A battery that slides out of an underwater vehicle needs something to pull it by, with wet or gloved fingers. The battery's round end is 100 mm in diameter. Two shoulder screws stand on opposite sides of it, 7 mm ahead of its rear face, with shoulders 5.5 mm in diameter and 3 mm long; a spring washer, 0.5 mm when flat, goes under each head. The battery steps up to 106 mm in diameter 6.5 mm ahead of the screws' axis. The part must swing through 180° and lie beside the battery's end when not in use, without standing out behind it. Allow for a pull of 150 N against the seals. It lives in salt water; 2,000 are needed yearly.

A hoop that folds round the battery's end gives room for a whole hand and takes little when stowed. I cut it from 316 strip, which stands salt water without a coating that the pivots would rub off, and bend it to shape.

The strip is 2.5 mm thick, which with the 0.5 mm washer fills the 3 mm shoulder. It is 10 mm wide, so folded it reaches 5 mm behind the pivots, inside the 7 mm available, and 5 mm ahead of them, 1.5 mm short of the step. The inside radius is 50 mm, to fit the battery's end, and 8 mm straight legs leave that much finger room when it is folded.

Pulled with 150 N, the crown sees 0.18·150·51 = 1,400 N mm, or 137 MPa. The legs can't close inward, because the battery's end stands between them. The ends are rounded about 5.8 mm holes, which turn freely on the shoulders. The strip's edges are rounded to 0.5 mm all round before it is bent: left sharp, they would cut wet fingers that pull with 150 N.

The model, in CadQuery:

```python
"""Bail. Rolled from strip; its origin lies between its pivots."""

import cadquery as cq

HULL_D = 116
BAIL_SEAT = 100
BAIL_R, BAIL_W, BAIL_T, BAIL_LEG, BAIL_PIVOT = BAIL_SEAT / 2, 10, 2.5, 8, (5.5, 3)  # the pivots are the shoulders of DIN 923 M4 screws
BAIL_EDGE = 0.5  # the strip's edges are rounded, for wet fingers pull on them

side = (
    cq.Workplane("YZ")
    .center(-BAIL_R, 0)
    .slot2D(2 * BAIL_R + BAIL_W, BAIL_W)
    .moveTo(BAIL_R, 0)
    .circle(BAIL_PIVOT[0] / 2 + 0.15)
    .extrude(HULL_D / 2, both=True)
)

bail = (
    cq.Workplane("XY")
    .slot2D(2 * (BAIL_LEG + BAIL_R + BAIL_T), 2 * (BAIL_R + BAIL_T), 90)
    .slot2D(2 * (BAIL_LEG + BAIL_R), 2 * BAIL_R, 90)
    .extrude(BAIL_W, both=True)
    .intersect(side)
    .edges("|Y or %CIRCLE")
    .filter(lambda edge: edge.geomType() == "LINE" or edge.radius() > BAIL_PIVOT[0] / 2 + 1)  # not the pivots' holes
    .fillet(BAIL_EDGE)
)

result = bail
```
